A resuscitation bag lies in a ventilator with its hard plastic neck resting in a half-round saddle on top of a 10 mm thick wall. Something has to hold the neck down there, so that tugs on the patient's tube neither lift nor turn it.

The neck is 26 mm in diameter and its axis is level with the top of the wall. Directly behind the wall it flares, so stay within the wall's thickness. The wall has two M5 threads, 30 mm to each side of the neck's axis. A self-adhesive silicone strip, 5 mm wide and 4 thick, goes between your part and the neck and should be squeezed by 0.8 mm. Overtightening must not crush the neck. Staff change the bag and wipe everything with alcohol. 30 a year.

Overtightening is the risk, so the clamp's feet seat flat on the wall and the silicone strip alone grips the neck. The squeeze is then set by the geometry and not by the screwdriver.

The arch has a 26.4 mm bore, just clear of the neck. In it runs a groove of 16.2 mm radius: 13 mm for the neck plus 3.2 mm for the squeezed strip. The groove is 6.4 mm wide, because a 5 × 4 mm strip pressed to 3.2 mm spreads to 6.25 mm.

Outside, the arch has a 20 mm radius, so 3.8 mm of material stay above the groove. The feet are 7.5 mm thick, the whole is 70 mm long and as wide as the wall, and 2 mm fillets join arch and feet. The holes are 5.5 mm for M5.

It is printed in PETG on its side. The layers run round the arch, so the pull of the screws doesn't part them.

CAD program (CadQuery, mm):

```python
"""Neck clamp."""

import cadquery as cq

WALL_T = 10
NECK_D = 26
CLAMP_L, CLAMP_H, CLAMP_R, CLAMP_PLAY, CLAMP_PITCH, CLAMP_BLEND = 70, 7.5, 20, 0.4, 60, 2
LINER_T = 4
LINER_SQUEEZE = 0.8
LINER_GROOVE = 6.4
CLEARANCE = {2: 2.4, 2.5: 2.9, 3: 3.4, 4: 4.5, 5: 5.5}  # screw holes, by thread
LINER_R = NECK_D / 2 + LINER_T - LINER_SQUEEZE

arch = (
    cq.Workplane("XZ")
    .moveTo(-CLAMP_R, 0)
    .threePointArc((0, CLAMP_R), (CLAMP_R, 0))
    .close()
    .extrude(WALL_T / 2, both=True)
)
bore = cq.Workplane("XZ").circle((NECK_D + CLAMP_PLAY) / 2).extrude(WALL_T / 2, both=True)
groove = cq.Workplane("XZ").circle(LINER_R).extrude(LINER_GROOVE / 2, both=True)

clamp = (
    cq.Workplane("XY")
    .slot2D(CLAMP_L, WALL_T)
    .extrude(CLAMP_H)
    .union(arch)
    .edges("|Y")
    .fillet(CLAMP_BLEND)
    .cut(bore)
    .cut(groove)
    .copyWorkplane(cq.Workplane("XY", origin=(0, 0, CLAMP_H)))
    .rarray(CLAMP_PITCH, 1, 2, 1)
    .hole(CLEARANCE[5])
)

result = clamp
```
